Under a stave milling machine hangs a funnel that catches damp oak chips. This part is one of its two long walls. Take the funnel's centre, level with the top of the frame that carries it, as datum.

- The frame's inner edge is 370 mm out. Its M6 threads are 398 mm out, at 393 and 1,179 mm to both sides of the middle.
- Frame and funnel are both welded, so the distance between two far holes can differ by 5 mm from one to the other.
- The end walls start from the rim 1,312 mm from the middle. Each corner runs from 362 mm out at the rim to the outlet.
- The outlet is 90 x 90 mm, 505 mm down.
- Load: a few kilograms of chips and a hand brush.
- Oak acid attacks plain steel.
- 20 a year.

Damp oak rules out bare mild steel, and paint would wear under the brush, so the wall is 2 mm stainless sheet, laser cut and bent once.

The bend lies 362 mm out, which keeps the sheet about 6 mm clear of the frame's inner edge. From the rim's top the wall falls 507 mm while it runs 317 mm inward. That is 58 degrees, steep enough for chips to slide. Both ends taper to 90 mm at the outlet along the corner lines, where they are welded to the end walls.

A 53 mm rim rests on the frame and reaches 17 mm past the hole centres. The four holes are 12 mm for M6 screws, so each can sit 3 mm off centre. An error of 5 mm between two distant holes, shared by both, needs 2.5 mm. Thick washers bridge the holes.

The model, in CadQuery:

```python
"""Hopper side. x runs along the wall and y outward from the funnel's centre; z = 0 is the rim's top, 2 mm above the top of the frame."""

import math
import cadquery as cq

tray_w = 900
screw_in = 52
side_screws = (4, 786)  # count, pitch

# chips are brushed down it to the outlet
reach = 362
across = 1312
flange = 53
depth = 507
throat = 90 / 2
t = 2
hole_d = 12
bend_radius = t

run = reach - throat
slope = math.hypot(run, depth)
start = 6
half = across - (across - throat) * start / slope
face = cq.Plane(origin=(0, reach, 0), xDir=(1, 0, 0), normal=(0, depth, -run))

# Sheet bent along the x axis
under_bend = reach + t * depth / (slope + run)
part = (
    cq.Workplane("YZ")
    .polyline([
        (reach + flange, 0),
        (reach, 0),
        (throat, -depth),
        (throat + t * depth / slope, -depth - t * run / slope),
        (under_bend, -t),
        (reach + flange, -t),
    ])
    .close()
    .extrude(half, both=True)
)
part = part.edges(cq.selectors.NearestToPointSelector((0, reach, 0))).fillet(bend_radius + t)
part = part.edges(cq.selectors.NearestToPointSelector((0, under_bend, -t))).fillet(bend_radius)

corner = (
    cq.Workplane(face)
    .polyline([
        (half, start),
        (throat, slope),
        (throat, slope + 1),
        (half + 1, slope + 1),
        (half + 1, start),
    ])
    .close()
    .extrude(2 * t, both=True)
)
part = part.cut(corner).cut(corner.mirror("YZ"))

screws = (
    cq.Workplane("XY", origin=(0, tray_w / 2 - screw_in, 0))
    .rarray(side_screws[1], 1, side_screws[0], 1)
    .circle(hole_d / 2)  # wide, as hopper and tray both move in welding
    .extrude(-t)
)

result = part.cut(screws)
```
